Please design the gear that drives the output wheel of a micro servo. It spins on a fixed Ø1.0 steel pin. Heights are from the top of the gear that it stands on, which turns on the same pin. Both mates turn about one axis, 5.85 away. The driver has 12 teeth, module 0.25, 25°, shift +0.35, from -0.45 to 2.0, and turns 2.92 times as fast as our gear. The driven wheel has 29 teeth, module 0.3, 25°, shift -0.25, from 2.2 to 6.55. At stall our gear passes 64 mN m and the driven teeth take 36 N. The cover leaves Ø9.9 up to height 3.05 and Ø3.8 above that, and closes at 6.75. A wheel on the other axis passes below, its top at -0.45. The air may be damp, the pin is greased, and 300,000 are needed a year.

The speed ratio gives a 35-tooth wheel. A 10-tooth pinion for the output, 3.63 over its tips, fits the narrow upper room. The two are moulded as one, since a joint would have to pass 64 mN m through a hub this small.

The pinion decides the material. Its rim is only 0.67 thick between tooth root and bore, and at 36 N its teeth see about 90 MPa by estimate. Glass-filled nylon bears about 100 when damp; acetal, at about 65, would not do.

The wheel's face is 1.8, which leaves 0.35 to the output wheel above. The whole gear is 6.6 long, with 0.05 of play beneath and 0.1 above, and its 1.03 bore runs along all of it, which steadies it on the pin. A ring is cored 0.7 deep into the wheel to thin its web to 1.1. Three gate wells, 0.3 deep, keep the scars off the gear below.

The part in build123d (millimetres):

```python
"""Third gear of four, driven by the second. Its underside is at z = 0, which is 0.05 above the top of the gear that it stands on, the brief's datum."""

from collections import namedtuple
from math import acos, cos, pi, radians, sin, tan
from build123d import *

SMALL_LEAD_IN = 0.15
GEAR_DECK = 16.75
Form = namedtuple("Form", "angle shift pinion_addendum wheel_addendum transfer")
Allowance = namedtuple("Allowance", "shift thinning")
Stage = namedtuple("Stage", "module pinion wheel centres form allowance", defaults=[Allowance(0, 0)])
CENTRES, MOTOR_CENTRES = 5.85, 5.6  # held to 0.02
STAGES = [  # contact ratios 1.27, 1.43, 1.37 and 1.30, and over 1.1 with the play taken up
    Stage(0.2, 9, 47, MOTOR_CENTRES, Form(25, 0.35, 0.9, 1.1, 0), Allowance(0.1, 0.15)),
    Stage(0.2, 11, 47, CENTRES, Form(22.5, 0.7, 0.9, 1.25, -0.1)),
    Stage(0.25, 12, 35, CENTRES, Form(25, 0.35, 0.95, 1.05, 0)),
    Stage(0.3, 10, 29, CENTRES, Form(25, 0.25, 0.8, 1.1, 0.1)),
]
TIP_CLEARANCE, ROOT_ROUND, THINNING = 0.2, 0.3, 0.05  # in modules
BORE_PLAY = 0.03  # of this gear on its pin
END_PLAY, SEAT_PLAY = 0.1, 0.05  # over the stack on the pin, and under each gear
HUB_GAP = 0.2  # under the output gear, which never bears on the second
THRUST_H = 0.25
FACES = [0.9, 1.3, 1.8, 4.35]  # of the wheels
WHEEL_GAPS = [0.4, 0.5, 0.35]  # between wheels that overlap: 0.18 or more is left at the end of their float
LEVELS = [GEAR_DECK + THRUST_H + SEAT_PLAY + sum(FACES[:i] + WHEEL_GAPS[:i]) for i in range(4)]
WHEEL_TOP = LEVELS[3] + FACES[3]
PIN_BOSS = WHEEL_TOP + 2 * END_PLAY
GEAR_TOPS = [LEVELS[2] - SEAT_PLAY, LEVELS[3] - HUB_GAP, PIN_BOSS - END_PLAY]
HUB_D, RIM_D, WEB_T = 4.2, 6.4, 1.1  # coring of the thicker wheels
GATE_RING, GATE_WELL_D, GATE_WELL_DEPTH = 4.2, 1.0, 0.3  # three wells give the gate scars 0.5 or more of room under each wheel at the end of its float
PIN_D = 1.0
ON_BASE = (Align.CENTER, Align.CENTER, Align.MIN)


def level(z):
    return Plane.XY.offset(z)


def polar(r, angle):
    return r * cos(angle), r * sin(angle)


def rims(part, z, r):
    """The round edges of radius r at height z."""
    return [e for e in part.edges().filter_by(GeomType.CIRCLE) if abs(e.arc_center.Z - z) < 1e-4 and abs(e.radius - r) < 0.01]


def teeth(module, count, angle, shift, addendum, dedendum, thinning):
    """An involute spur gear with fully rounded roots; its first tooth points along +x."""
    alpha = radians(angle)
    pitch = module * count / 2
    base, tip, root = pitch * cos(alpha), pitch + module * (shift + addendum), pitch + module * (shift - dedendum)
    foot = root + ROOT_ROUND * module

    def half_tooth(r):
        roll = acos(min(base / r, 1))
        return (pi / 2 + 2 * shift * tan(alpha) - thinning) / count + tan(alpha) - alpha - tan(roll) + roll

    radii = [foot + (tip - foot) * k / 5 for k in range(6)]
    step = 2 * pi / count
    rising = [polar(r, -half_tooth(r)) for r in radii]
    falling = [polar(r, half_tooth(r)) for r in reversed(radii)]
    with BuildLine() as tooth:
        Spline(rising)
        ThreePointArc(rising[-1], (tip, 0), falling[0])
        Spline(falling)
        ThreePointArc(falling[-1], polar(root, step / 2), polar(foot, step - half_tooth(foot)))
    return Face(Wire([edge.rotate(Axis.Z, 360 * k / count) for k in range(count) for edge in tooth.edges()]))


def pinion_teeth(stage):
    form = stage.form
    return teeth(stage.module, stage.pinion, form.angle, form.shift, form.pinion_addendum, form.wheel_addendum + TIP_CLEARANCE, THINNING + form.transfer)


def wheel_teeth(stage):
    """The wheel's shift makes up the centre distance, less its allowance."""
    form, allowance = stage.form, stage.allowance
    shift = stage.centres / stage.module - (stage.pinion + stage.wheel) / 2 - form.shift - allowance.shift
    thinning = THINNING + allowance.thinning - form.transfer
    return teeth(stage.module, stage.wheel, form.angle, shift, form.wheel_addendum, form.pinion_addendum + TIP_CLEARANCE, thinning)


def gate_wells(ring):
    """Three shallow wells in the underside of a gear."""
    with BuildPart() as wells:
        with PolarLocations(ring / 2, 3):
            Cylinder(GATE_WELL_D / 2, GATE_WELL_DEPTH, align=ON_BASE)
    return wells.part


index = 2
shaft_d = PIN_D

wheel, pinion = wheel_teeth(STAGES[index]), pinion_teeth(STAGES[index + 1])
face, height, bore_r = FACES[index], GEAR_TOPS[index] - LEVELS[index], (shaft_d + BORE_PLAY) / 2
wells = gate_wells(GATE_RING)
with BuildPart() as gear:
    extrude(wheel, amount=face, dir=(0, 0, 1))
    if face > WEB_T:
        with BuildSketch(level(WEB_T)):
            Circle(RIM_D / 2)
            Circle(HUB_D / 2, mode=Mode.SUBTRACT)
        extrude(amount=face - WEB_T, mode=Mode.SUBTRACT)
        fillet(rims(gear, WEB_T, RIM_D / 2) + rims(gear, WEB_T, HUB_D / 2), SMALL_LEAD_IN)
    extrude(level(face) * pinion, amount=height - face, dir=(0, 0, 1))
    Cylinder(bore_r, height, align=ON_BASE, mode=Mode.SUBTRACT)
    chamfer(rims(gear, 0, bore_r), SMALL_LEAD_IN)
    add(wells, mode=Mode.SUBTRACT)

result = gear.part
```
